- Carries a toy's leg pin round the motor shaft. It is in full view, so colour counts.
- Datum: the shaft axis and the gearbox's middle plane; x runs outward.
- The plastic shaft is 5.4 in diameter with flats 3.7 apart. It ends at x = 18.4, with a 1.6 hole for a 2 mm tapping screw.
- A fixed panel from x = 9.5 to 12.5 has a 9.2 hole round the shaft. The gearbox's ring ends at 9.8.
- Panel edges reach x = 16, from 11.35 to 14.35 off the axis.
- A 2 mm steel pin, with a knurl 0.05 high, stands 6 off the axis. The leg on it runs from x = 22.2 to 25.2 and may rub sideways.
- Torque 0.04 N m at stall. A leaning hand puts 50 N on the leg with the pin down.
- 40,000 a year.

Flats, a pin seat and a coloured face in one small piece, 40,000 times a year, call for injection moulding. ABS is stiff and takes colour.

The socket is 8 mm deep. Its flats carry the torque, and the screw only keeps the disc on. They are turned so that the shaft stands on edge when the pin is down, its stiffer way. The 8.6 mm hub reaches into the panel's hole with 0.3 mm of clearance, so an overloaded shaft finds support there.

The pin sits 6 mm deep in a 1.98 mm bore, within a boss of its own. At 50 N its mouth sees about 35 MPa, close to the limit of ABS; that is to be tested.

The drum is 20.5 mm across with 1.2 mm walls and 1 degree of draft. The flange, 23 mm across, clears the panel edges by 0.4 mm. Six rounded pads, 1.2 mm high, give the leg a small face to rub on.

CAD program (FreeCAD, mm):

```python
"""Crank disc. z runs outward from the flange's inner face, which lies at the brief's x = 16.4; x points to the pin here."""

import math
import FreeCAD as App
import Part
from FreeCAD import Vector

BORE_LEAD_IN = 0.3
DISC_BORE = 1.98
THROW = 6
TT_SHAFT, TT_FLAT, TT_SHAFT_L = 5.4, 3.7, 36.8
SCREW_HOLE = 2.2
DISC_X = 16.4
FLANGE_D, FLANGE_T, DRUM_D, DRUM_H = 23, 1, 20.5, 4
PAD_D, PAD_W, PAD_H, PAD_GAP, PADS = 16, 1.4, 1.2, 2.6, 6
EDGE_R, ROOT_R, PAD_R = 0.7, 0.4, 0.5
WALL, DRAFT, BORE_DRAFT = 1.2, 1, 0.6
HUB_D, SOCKET_L = 8.6, 8  # the hub runs 0.3 clear in the fixed panel's hole, and lands on its edge under a heavy load
BOSS_D, PIN_SEAT = 4.4, 6
SCREW_SEAT_D, SCREW_SEAT = 4.6, 3.2
RIB_ROOT_R = 0.3


def lean(height, draft=DRAFT):
    """How far a drafted wall leans over that height."""
    return height * math.tan(math.radians(draft))


def flatted(diameter, across, z):
    """A circle with two flats."""
    r, y = diameter / 2, across / 2
    x = math.sqrt(r**2 - y**2)
    a, b, c, d = Vector(x, -y, z), Vector(x, y, z), Vector(-x, y, z), Vector(-x, -y, z)
    return Part.Wire([
        Part.Arc(a, Vector(r, 0, z), b).toShape(),
        Part.LineSegment(b, c).toShape(),
        Part.Arc(c, Vector(-r, 0, z), d).toShape(),
        Part.LineSegment(d, a).toShape(),
    ])


def turned(corners, x=0):
    """A profile of (x, z, corner radius), revolved about the upright axis at x."""
    points = [Vector(px, 0, pz) for px, pz, _ in corners]
    bends = []
    for i, (_, _, r) in enumerate(corners):
        p = points[i]
        if not r:
            bends.append((p, p, p))
            continue
        a = (points[i - 1] - p).normalize()
        b = (points[(i + 1) % len(points)] - p).normalize()
        half = a.getAngle(b) / 2
        start, end = p + a * (r / math.tan(half)), p + b * (r / math.tan(half))
        middle = p + (a + b).normalize() * (r / math.sin(half) - r)
        bends.append((start, middle, end))
    edges = []
    for i, (start, middle, end) in enumerate(bends):
        edges.append(Part.LineSegment(bends[i - 1][2], start).toShape())
        if corners[i][2]:
            edges.append(Part.Arc(start, middle, end).toShape())
    return Part.Face(Part.Wire(edges)).revolve(Vector(x, 0, 0), Vector(0, 0, 1), 360)


def edges_at(shape, z, longest):
    """The edges centred at that height, without the long outer circles."""
    return [e for e in shape.Edges if abs(e.CenterOfMass.z - z) < 1e-4 and e.Length < longest]


shaft_end = TT_SHAFT_L / 2 - DISC_X
hub_end, web, drum = shaft_end - SOCKET_L, DRUM_H - WALL, DRUM_D / 2
boss_end = DRUM_H - PIN_SEAT - WALL

disc = turned([
    (0, web, 0),
    (drum - WALL - lean(web), web, ROOT_R),
    (drum - WALL, 0, 0),
    (FLANGE_D / 2, 0, 0),
    (FLANGE_D / 2 - lean(FLANGE_T), FLANGE_T, 0),
    (drum, FLANGE_T, ROOT_R),
    (drum - lean(DRUM_H - FLANGE_T), DRUM_H, EDGE_R),
    (0, DRUM_H, 0),
])

# pads for the leg to run against
top = Vector(0, 0, DRUM_H)
pads = Part.makeCylinder(PAD_D / 2, PAD_H, top).cut(Part.makeCylinder(PAD_D / 2 - PAD_W, PAD_H, top))
gap = Part.makeBox(PAD_D / 2, PAD_GAP, PAD_H, Vector(PAD_D / 4, -PAD_GAP / 2, DRUM_H))
pads = pads.cut([gap.rotated(Vector(0, 0, 0), Vector(0, 0, 1), i * 360 / PADS) for i in range(PADS)])
disc = disc.fuse(pads).removeSplitter()
disc = disc.makeFillet(RIB_ROOT_R, edges_at(disc, DRUM_H, PAD_D))
disc = disc.makeFillet(PAD_R, edges_at(disc, DRUM_H + PAD_H, PAD_D))  # the leg's edge rides up on them

for x, d, end in ((0, HUB_D, hub_end), (THROW, BOSS_D, boss_end)):  # hub and pin boss, each with a rounded root
    root = x + d / 2 + lean(web - end)
    post = turned([
        (x, end, 0),
        (x + d / 2, end, 0),
        (root, web, ROOT_R),
        (root + 2 * ROOT_R, web, 0),
        (root + 2 * ROOT_R, DRUM_H - ROOT_R, 0),
        (x, DRUM_H - ROOT_R, 0),
    ], x)
    disc = disc.fuse(post).removeSplitter()

# mates with the TT motor's 5.4 shaft with two flats; with the pin down, the shaft stands on edge
play = 2 * lean(SOCKET_L, BORE_DRAFT)
socket = Part.makeLoft([flatted(TT_SHAFT + play, TT_FLAT + play, hub_end), flatted(TT_SHAFT, TT_FLAT, shaft_end)], True, True)
disc = disc.cut(socket).removeSplitter()
disc = disc.makeChamfer(BORE_LEAD_IN, edges_at(disc, hub_end, HUB_D))

# screw hole with its seat
disc = disc.cut(Part.makeCylinder(SCREW_HOLE / 2, DRUM_H - hub_end, Vector(0, 0, hub_end)))
disc = disc.cut(Part.makeCylinder(SCREW_SEAT_D / 2, DRUM_H - SCREW_SEAT, Vector(0, 0, SCREW_SEAT)))

# pin hole with its lead-in, kept clear of the pads' rounded roots
mouth = DISC_BORE / 2 + BORE_LEAD_IN
disc = disc.cut(Part.makeCylinder(DISC_BORE / 2, PIN_SEAT, Vector(THROW, 0, DRUM_H - PIN_SEAT)))
disc = disc.cut(Part.makeCone(DISC_BORE / 2, mouth, BORE_LEAD_IN, Vector(THROW, 0, DRUM_H - BORE_LEAD_IN)))
disc = disc.cut(Part.makeCylinder(mouth, PAD_H, Vector(THROW, 0, DRUM_H)))

result = disc.removeSplitter()
Part.show(result)
```
